This is the axle of a pull-string spinning top; it stands on the floor, which is the datum for all heights, and 20,000 are needed a year. A 30 g flywheel with an 8.5 mm bore and 20 mm flat lands is glued on from 26 to 45 mm, its bore countersunk to 9.5 mm below, and a ring with the same bore is glued above it up to 52 mm. A hand-held launcher then slides on from above and must lift off freely within 50 mm: it reaches from 52 to 86 mm and has 9 mm bores through two 9.5 mm walls, with a window from 61.5 to 76.5 mm between them. A 1.5 mm cord winds on in that window and must hold by its tucked end at 69 mm, then slip out. A jammed cord may pull sideways there with 90 N. The air in the home may be dry or humid, and the whole may stand 105 mm high.

One piece of beech, turned from rod with the grain along the axis, keeps tip, seat and shaft in line. The seat, the shoulder and the shaft are cut in one chucking, so that the flywheel runs true.

A ball tip of 3.5 mm radius runs into a cone of 17 degrees a side, which ends in a 20 mm shoulder at 26 mm to match the flywheel's land. The seat is 8.4 mm, leaving 0.1 mm for glue, and tapers to the shaft just below 52 mm, clear of the launcher.

The shaft is 8 mm, thinner than the seat, so flywheel and ring pass over it easily. It has 1.0 mm of play in the launcher, far more than the wood swells. It ends in a dome at 94 mm, so the launcher is free after 42 mm.

The cord's hole is 2.5 mm, with countersunk mouths. At 90 N the shaft bends with 90 x 24.5 / 4 = 550 N mm, about 21 MPa at that hole.

The part in FreeCAD (millimetres):

```python
"""Spindle."""

from math import cos, radians, sin, tan
import FreeCAD as App
import Part
from FreeCAD import Vector

GLUE_PLAY = 0.1  # off each glued shaft
TOP_H = 94
TIP_R = 3.5
CONE_H = 26
CONE_ANGLE = 17  # a side
HUB_D = 20  # the cone's shoulder and the disc's flat lands
SHAFT_D = 8
SHAFT_END_R = 3.5
SEAT_D = 8.5  # the bore of disc and collar
SEAT_LEAD = 1
CORD_HOLE_D = 2.5  # across the spindle
CORD_SINK_D = 3.5  # at both mouths in the spindle
DISC_T = 19
COLLAR_H = 7
BLOCK_W = 34
COLLAR_Z = CONE_H + DISC_T
BLOCK_Z = COLLAR_Z + COLLAR_H
WINDOW_Z = BLOCK_Z + BLOCK_W / 2
SEAT_TOP = BLOCK_Z - 0.5  # the seat ends inside the collar, clear of the block
TAPER_TOP = TIP_R + (HUB_D / 2 - TIP_R / cos(radians(CONE_ANGLE))) / tan(radians(CONE_ANGLE))

seat, shaft = (SEAT_D - GLUE_PLAY) / 2, SHAFT_D / 2


def arc_point(x, z, r, angle):
    return Vector(x + r * cos(radians(angle)), 0, z + r * sin(radians(angle)))


tip_end = arc_point(0, TIP_R, TIP_R, -CONE_ANGLE)
shaft_end = Vector(shaft, 0, TOP_H - SHAFT_END_R)
top_edge = Vector(shaft - SHAFT_END_R, 0, TOP_H)

profile = Part.Wire([
    Part.Arc(
        Vector(0, 0, 0),
        arc_point(0, TIP_R, TIP_R, -(90 + CONE_ANGLE) / 2),
        tip_end,
    ).toShape(),
    Part.makePolygon([
        tip_end,
        Vector(HUB_D / 2, 0, TAPER_TOP),
        Vector(HUB_D / 2, 0, CONE_H),
        Vector(seat, 0, CONE_H),
        Vector(seat, 0, SEAT_TOP - SEAT_LEAD),
        Vector(shaft, 0, SEAT_TOP),
        shaft_end,
    ]),
    Part.Arc(
        shaft_end,
        arc_point(shaft - SHAFT_END_R, TOP_H - SHAFT_END_R, SHAFT_END_R, 45),
        top_edge,
    ).toShape(),
    Part.makePolygon([top_edge, Vector(0, 0, TOP_H), Vector(0, 0, 0)]),
])
spindle = Part.Face(profile).revolve(Vector(0, 0, 0), Vector(0, 0, 1), 360)

# the cord hole, its 90 degree sinks run on 1 mm past the shaft
hole_r, sink_r = CORD_HOLE_D / 2, CORD_SINK_D / 2
sink_y = shaft - (sink_r - hole_r)
cord_profile = Part.makePolygon([
    Vector(0, -shaft - 1, WINDOW_Z),
    Vector(sink_r + 1, -shaft - 1, WINDOW_Z),
    Vector(hole_r, -sink_y, WINDOW_Z),
    Vector(hole_r, sink_y, WINDOW_Z),
    Vector(sink_r + 1, shaft + 1, WINDOW_Z),
    Vector(0, shaft + 1, WINDOW_Z),
    Vector(0, -shaft - 1, WINDOW_Z),
])
cord_hole = Part.Face(cord_profile).revolve(Vector(0, 0, WINDOW_Z), Vector(0, 1, 0), 360)

result = spindle.cut(cord_hole)
Part.show(result)
```
